- Stiff core of a wheelchair legrest's calf pad.
- The pad is soft foam, 232 × 132 × 35 mm with 34 mm corners, moulded round the core. The core's back lies flush with the pad's back.
- A plastic mount on the back is held by four 4 mm screws that reach 8 mm into the core. From the pad's centre they lie 31 mm to either side along its length, and 47 mm one way and 3 mm the other across its width. The pad tilts on a 12 mm steel axle, which runs across its width in an open channel in the middle of the mount and bears on the core's back.
- 150 N from the calf, possibly all at one end.
- No hard edge may be felt through the foam; damp and disinfectant can reach the back.
- 3,000 a year, at low cost.

Plywood takes wood screws directly, so there are no threaded inserts to buy or fit, and a flat blank needs only a router.

At 12 mm thick it gives the screws their 8 mm of hold and leaves 23 mm of foam over it. If all 150 N lands at one end, 71 mm beyond the screws, the bending stress is 150 × 71/2,832 = 3.8 MPa, which is little for plywood.

The outline is 204 × 118 mm. That supports most of the pad, yet stops 14 mm short of the pad's nominal outline at each end and 7 mm at each side, so that the leg doesn't meet a hard edge. The corners are rounded to 28 mm to follow the pad's.

Four 2.8 mm pilot holes are drilled 9 mm deep from the back. They stop 3 mm short of the front, so no screw can come through into the foam. Paint seals the wood against damp, but the axle can rub it off where it bears on the back, so the plywood must be an exterior grade with waterproof glue.

The model, in CadQuery:

```python
"""Pad board. Its back lies on z = 0 and its front faces +z. x runs along the pad and y across it, with the pad's centre at x = 0, y = 71."""

import cadquery as cq

lobe_x = 31
lobe_y = (24, 74)
pad_w = 132
pad_y = 5
board_l, board_w, board_t, board_corner, board_pilot = 204, 118, 12, 28, 2.8
lobes = [(side * lobe_x, y) for side in (-1, 1) for y in lobe_y]

board = (
    cq.Workplane("XY")
    .center(0, pad_y + pad_w / 2)
    .rect(board_l, board_w)
    .extrude(board_t)
    .edges("|Z")
    .fillet(board_corner)
)
pilots = (
    cq.Workplane("XY")
    .pushPoints(lobes)
    .circle(board_pilot / 2)
    .extrude(board_t - 3)
)

result = board.cut(pilots)
```
